Design the roof of a battery cabinet's frame, with its upper face 1,970 mm above the floor. It fits between corner posts whose inner side faces are 335 mm from the centre line, over a frame 824 mm deep; at the front the posts leave 282 mm free each way, the opening below 1,924 mm stays clear, and a tie plate lies behind the front edge, with holes for 5 mm rivets on the centre line at 1,939 mm above the floor and 270 mm either side of it at 1,948 mm. Four inner walls end under it at 1,968 mm in flat flanges, 3 to 20 mm and 310 to 327 mm either side of centre and from 80 to 744 mm behind the front, which it must hold against a 500 N push on the empty cabinet. Brackets to the next cabinet take M6 screws at 5 Nm, 295 mm either side of centre and 100, 412 and 724 mm behind the front. The yearly need is 600.

A shallow pan suits this: 2 mm galvanised steel, laser cut, with four flanges folded down 46 mm, which reaches exactly to the top of the opening. The pan is 670 mm wide, so its side flanges lie against the insides of the posts. The front and rear flanges are 563.5 mm long and end 0.25 mm short of the front posts' sheets.

The wall flanges sit directly under the sheet, where spot-welding electrodes cannot reach once the frame is closed. Twenty 8 mm holes, five over each wall, let them be plug welded from above.

An M6 thread in 2 mm would have two turns, so the six bracket points are clinched nuts with their bodies below, and the roof stays flat for the brackets. The middle brackets also cross a plug weld on each side, 24.5 mm outside their nuts; these two welds must be ground flush. Three rivet holes in the front flange join it to the tie plate.

The part in OpenSCAD (millimetres):

```openscad
// Top.

$fn = 96;

DEPTH = 824;
HEIGHT = 1970;
HEAD = 1924;
FRAME_T = 2;
THIN_T = 1;
BAY = 290;
CENTRE_POST = 38;
POST_X = 337;
RAIL_END = 282;
COLUMN = CENTRE_POST / 2 + THIN_T + BAY / 2;
NUT_SEAT = 8.75;
RIVET = 5;
RIVET_PLAY = 0.2;
HEAD_RIVETS = [[-270, 1948], [0, 1939], [270, 1948]];
BAYING = [for (x = [-295, 295], y = [100, DEPTH / 2, DEPTH - 100]) [x, y]];
WALL_FLANGE = 17;
PLUG_WELD = 8;
FLANGE_WELDS = [126, 5];  // pitch, count
COLUMNS = [-COLUMN, COLUMN];
eps = 0.01;

// A rectangle on the x axis with its two upper corners rounded.
module arch(w, h, r) {
    hull() {
        translate([-w / 2, 0]) square([w, h - r]);
        for (s = [-1, 1])
            translate([s * (w / 2 - r), h - r]) circle(r);
    }
}

// A sheet under z = 0 along y, with its two sides bent down with an inner radius of t.
module channel(w, length, h, t) {
    translate([0, 0, -h])
        rotate([90, 0, 0])
            linear_extrude(length, center = true)
                difference() {
                    arch(w, h, 2 * t);
                    translate([0, -eps]) arch(w - 2 * t, h - t + eps, t);
                }
}

// A sheet under z = 0 with four flanges bent down, and open corners.
module pan(w, length, h, t, end_w) {
    channel(w, length - 5 * t, h, t);
    rotate([0, 0, 90]) channel(length, end_w, h, t);
}

// A hole down through a sheet whose upper face is at z = 0.
module sheet_hole(d) {
    translate([0, 0, -FRAME_T - eps])
        cylinder(d = d, h = FRAME_T + 2 * eps);
}

module end_pan(z, h) {
    // The flanges of the walls are plug welded through its holes
    translate([0, DEPTH / 2, z])
        difference() {
            pan(2 * (POST_X - FRAME_T), DEPTH, h, FRAME_T, 2 * RAIL_END - 0.5);
            for (x = COLUMNS, s = [-1, 1], i = [0 : FLANGE_WELDS[1] - 1])
                translate([
                    x + s * (BAY + WALL_FLANGE + 2 * THIN_T) / 2,
                    (i - (FLANGE_WELDS[1] - 1) / 2) * FLANGE_WELDS[0],
                    0
                ])
                    sheet_hole(PLUG_WELD);
        }
}

module rivet_holes() {
    for (p = HEAD_RIVETS)
        translate([p[0], -eps, p[1]])
            rotate([-90, 0, 0])
                cylinder(d = RIVET + RIVET_PLAY, h = FRAME_T + 2 * eps);
}

module baying_holes() {
    for (p = BAYING)
        translate([p[0], p[1], HEIGHT])
            sheet_hole(NUT_SEAT);  // M6 for the brackets that join the next cabinet
}

difference() {
    end_pan(HEIGHT, HEIGHT - HEAD);
    rivet_holes();
    baying_holes();
}
```
